- Carries two electric motors, one above and one below, at the end of a drone's arm.
- Datum: the motors' common axis; distances run along the arm, inward negative.
- Body: two flat plates clamp the root from −125 inward, with M3 screws at −132 and −150 that also locate it.
- Upper motor: foot of 12.5 mm radius, four tapped M3 holes on a 19 mm circle at 45° to the arm.
- Lower motor: hangs on a plate held to the arm's underside by M3 screws at +22 and −36. Four screw heads, 5.7 mm wide and 1.65 mm high, stand up from that plate on the same 19 mm circle.
- Each shaft ends in a 5.7 mm screw head, 0.9 mm past its motor's face.
- Load: 31 N upward at the axis; the motor may rise 1 mm at most.
- Stands in the propellers' airflow. 800 a year.

Stiffness decides the section. At 12 × 8 mm in 7075-T6, 31 N on the free 125 mm lifts the motor by 0.56 mm. The highest stress is at the outer root hole: 31 × 132 N mm on 8.9 × 8 mm gives 43 MPa, far below yield. A wider arm would block more air.

The depth has a second use. Both motors' screw heads must fit between the upper motor and the lower plate, so four recesses, 6.4 mm wide and 4 mm deep, open downward. Two heads of 1.65 mm leave 0.7 mm between them, and 4 mm of metal stays under the upper motor. A 7 mm centre hole clears the shaft screws.

The outline is laser-cut from sheet; holes and recesses are then milled from the underside in one setting. Root holes are 3.1 mm to locate the arm, the other screw holes 3.3 mm. The pad's 14 mm radius covers the motor's foot, and the tip narrows to 4 mm radius round its single screw.

The part in build123d (millimetres):

```python
"""Arm."""

import math
from build123d import *

M3_HOLE = 3.3
ROOT_HOLE = 3.1  # drilled close, so that its two screws locate an arm
ARM_T = 8
ARM_W = 12
PAD_R = 14
TIP_R = 4
TIP_SCREW, PLATE_SCREW = 22, 36  # from the motor's axis, outward and inward
ROOT_SCREWS = (132, 150)
HEAD_RECESS_D, HEAD_RECESS_H, SHAFT_HOLE = 6.4, 4, 7
MOTOR_PCD, MOTOR_HOLES_AT = 19, 45  # standard 19 mm motor pattern, four M3
UP = (Align.CENTER, Align.CENTER, Align.MIN)


def polar(radius, angle):
    return radius * math.cos(math.radians(angle)), radius * math.sin(math.radians(angle))


ARM_ROOT, PLATE_SCREWS = [(-inward, 0) for inward in ROOT_SCREWS], [(TIP_SCREW, 0), (-PLATE_SCREW, 0)]
MOTOR_HOLES = [polar(MOTOR_PCD / 2, MOTOR_HOLES_AT + 90 * k) for k in range(4)]


def lobe(x, y, radius):
    """A stop of an outline that it wraps round; a plain (x, y, radius) is a rounded corner."""
    return x, y, radius, True


def symmetric(half, axis="y"):
    sx, sy = (-1, 1) if axis == "y" else (1, -1)
    other = [(sx * x, sy * y, *rest) for x, y, *rest in half[::-1]]
    return half + other[other[0] == half[-1]:len(other) - (other[-1] == half[0])]


def contour(stops):
    """A face of straight lines and tangent arcs through corners and round lobes, anticlockwise."""
    count, edges, lines = len(stops), [], []
    wrap = [s[2] if len(s) > 3 else 0 for s in stops]
    at = [Vector(s[0], s[1]) for s in stops]
    for a in range(count):
        b = (a + 1) % count
        span = at[b] - at[a]
        way = span.normalized().rotate(Axis.Z, math.degrees(math.asin((wrap[a] - wrap[b]) / span.length)))
        out = Vector(way.Y, -way.X)
        lines.append([at[a] + out * wrap[a], at[b] + out * wrap[b], way])
    for k, stop in enumerate(stops):
        before, after = lines[k - 1], lines[k]
        if not wrap[k]:
            trim = stop[2] * math.tan(math.radians(before[2].get_angle(after[2])) / 2)
            before[1], after[0] = at[k] - before[2] * trim, at[k] + after[2] * trim
        if (before[1] - after[0]).length > 1e-6:
            edges.append(Edge.make_tangent_arc(before[1], before[2], after[0]))
    edges += [Edge.make_line(a, b) for a, b, _ in lines]
    face = Face(Wire(edges))
    return face if face.normal_at().Z > 0 else -face


def holes(places, diameter):
    """Round holes through the sketch that is being drawn."""
    for x, y in places:
        add(Pos(x, y) * Face(Wire.make_circle(diameter / 2)), mode=Mode.SUBTRACT)


def motor_end():
    return [(-24, -ARM_W / 2, 30), lobe(0, 0, PAD_R), (16.5, -5.2, 8), lobe(TIP_SCREW, 0, TIP_R)]


with BuildPart() as arm:
    with BuildSketch():
        add(contour([lobe(-ROOT_SCREWS[1], 0, ARM_W / 2)] + symmetric(motor_end(), "x")))
        holes(ARM_ROOT, ROOT_HOLE)
        holes(PLATE_SCREWS + MOTOR_HOLES, M3_HOLE)
        holes([(0, 0)], SHAFT_HOLE)
    extrude(amount=ARM_T)
    with Locations(*MOTOR_HOLES):  # room for the screw heads of both motors
        Cylinder(HEAD_RECESS_D / 2, HEAD_RECESS_H, align=UP, mode=Mode.SUBTRACT)

result = arm.part
```
